We need a hanger that holds one side of a gearmotor under the chassis plate of a small classroom car. Two hangers clamp each gearmotor.

Take the gearmotor's centre line as zero height. Two M3 bolts cross the hanger 8.75 mm above and below it. The plate is 1.6 mm thick, with its top face at +13.3 mm. The hanger drops in from above through a slot 9.6 x 1.9 mm, and some of these slots are open along one long side. It must not fall through.

Stay between -18 mm, for floor clearance, and +23 mm. A jammed wheel pulls each hanger down with about 6 N. The plate is black FR4, routed at a board shop with a 1 mm cutter. Indoor use; 48,000 a year.

The slot is 1.9 mm wide, so 1.6 mm laminate drops in with 0.3 mm of play. That is the plate's own material, so the tabs are drilled and routed from the same sheets and need no tool.

The shape is a T. The shank is 9 mm wide for the 9.6 mm slot. The head is 13 mm wide and 4 mm high, and rests on the plate at +13.3 mm. A router leaves a radius in an inside corner, which would hold the head off the plate, so a 0.6 mm radius relief is cut at each corner under the head.

Two 3.2 mm holes take the M3 bolts. At a hole, (9 - 3.2) x 1.6 = 9.3 mm² is left, and 6 N gives 0.65 MPa. Thickness therefore follows the slot, not the load. The foot ends at -13 mm, leaving 2.65 mm below the lower hole, and its corners are rounded by 1 mm. The head's top corners are bevelled by 2 mm.

CAD program (CadQuery, mm):

```python
"""Motor tab. Its origin is on the gearmotor's centre line; the head rests on the plate."""

import cadquery as cq

LAMINATE = 1.6
M3_HOLE = 3.2
ROUTER_R = 0.5  # inside corners of routed laminate
AXLE_Z = 33
BOX_H = 23.4
BOLT_PITCH = 17.5
PLATE_Z = AXLE_Z + BOX_H / 2
DECK = PLATE_Z + LAMINATE
TAB_W, TAB_HEAD_W, TAB_HEAD_H, TAB_FOOT = 9, 13, 4, 13

seat, top, bevel = DECK - AXLE_Z, DECK - AXLE_Z + TAB_HEAD_H, 2
half = [(TAB_W / 2, -TAB_FOOT), (TAB_W / 2, seat), (TAB_HEAD_W / 2, seat), (TAB_HEAD_W / 2, top - bevel), (TAB_HEAD_W / 2 - bevel, top)]
tab = (
    cq.Workplane("XY")
    .polyline(half + [(-x, y) for x, y in half[::-1]])
    .close()
    .extrude(LAMINATE)
    .edges("|Z")
    .edges("<Y")
    .fillet(1)
    .faces(">Z")
    .workplane(origin=(0, 0, 0))
    .pushPoints([(-TAB_W / 2, seat), (TAB_W / 2, seat)])  # reliefs let the head sit flat
    .hole(2 * (ROUTER_R + 0.1))
    .faces(">Z")
    .workplane(origin=(0, 0, 0))
    .pushPoints([(0, -BOLT_PITCH / 2), (0, BOLT_PITCH / 2)])
    .hole(M3_HOLE)
)

result = tab
```
